Needed: 3,000 coolers a year for a 25 W processor in a closed desk cube, in rooms up to 30 °C.

Datum: middle of the contact face; x along the air's way in, z up, in mm.
- The processor is 16 x 16, under a soft thermal pad. Parts beside it come within 1.2 of the contact plane, and beyond x ±29 within 0.1.
- Four M2.5 shoulder screws come from below at (±22, ±16) and clamp with about 36 N.
- A fan, 40 x 40 x 10, draws air up and out. Its inlet face lies at z 17.1. Four M2.5 x 25 screws on a 32 mm square hold it from above, with their heads at z 25.
- Air arrives from both ends in x.
- Room: x ±40, y ±23, less the way from above to the module's two screws at (±31.6, -17.8). Their heads are 5 across, and they are driven with the cooler in place.
- The processor should stay below about 85 °C, with air at the fins near 40 °C.

Air comes in at two ends and leaves upward, so straight fins along x suit it, and straight fins can be extruded. The 6063 profile is 38.4 mm wide, with a 3.6 mm base and eleven fins 1.2 mm thick and 16.5 mm high. It is sawn to 56 mm.

That gives about 0.019 m² of surface. At 40 W/m²K, 25 W needs 33 K. With 5 K in the pad, the processor comes to about 78 °C, to be tested.

The fins stand 2.2 mm clear of each other, but the outermost gap on each side is wider, 3.8 mm clear, because the fan's screws pass down it at y = ±16. All eight threads are tapped through the base, and the fan's screws end flush with the contact face.

A seat 3 mm deep is milled into the fins for the fan. The full-height fins left at both ends place the fan along x and add surface. Their gaps are open at the top, so some air also comes in there and passes less of the fins.

The part in build123d (millimetres):

```python
"""Heat sink."""

from build123d import *

GAP = 3
PLAY = 0.3
CARRIER = (100, 79, 1.6)
CARRIER_Z = GAP + 12
CARRIER_TOP = CARRIER_Z + CARRIER[2]
MODULE = (69.6, 45, 1.2)
MODULE_Z = CARRIER_TOP + 6.6
CHIP_H = 1.8
THERMAL_PAD_T = 0.5
SINK_Z = MODULE_Z + MODULE[2] + CHIP_H + 0.8 * THERMAL_PAD_T
SINK_L, SINK_W, SINK_BASE, FIN_T, FIN_H, FAN_SUNK = 56, 38.4, 3.6, 1.2, 16.5, 3
FINS = [-(SINK_W - FIN_T) / 2, *[3.4 * k for k in range(-4, 5)], (SINK_W - FIN_T) / 2]
FAN_W = 40
FAN_SCREWS = [(x, y) for x in (-16, 16) for y in (-16, 16)]  # the 32 mm pattern of 40 mm fans
FAN_Z = SINK_Z + SINK_BASE + FIN_H - FAN_SUNK
SINK_SCREWS = [(x, y) for x in (-22, 22) for y in (-16, 16)]  # the module's four cooler holes; confirm them with its supplier
UP = (Align.CENTER, Align.CENTER, Align.MIN)


def sink_profile():
    """The extrusion's section: x across the fins, y up."""
    with BuildSketch() as profile:
        Rectangle(SINK_W, SINK_BASE, align=(Align.CENTER, Align.MIN))
        with Locations([(x, 0) for x in FINS]):
            Rectangle(FIN_T, SINK_BASE + FIN_H, align=(Align.CENTER, Align.MIN))
        fillet(profile.vertices(), 0.4)
    return profile.sketch


profile = sink_profile()
with BuildPart() as sink:
    with BuildSketch(Plane.YZ):
        add(profile)
    extrude(amount=SINK_L / 2, both=True)
    with Locations((0, 0, FAN_Z - SINK_Z)):
        Box(FAN_W + 2 * PLAY, SINK_W, FAN_SUNK, align=UP, mode=Mode.SUBTRACT)
    with Locations(FAN_SCREWS + SINK_SCREWS):  # M2.5
        Cylinder(1.25, SINK_BASE, align=UP, mode=Mode.SUBTRACT)

result = sink.part
```
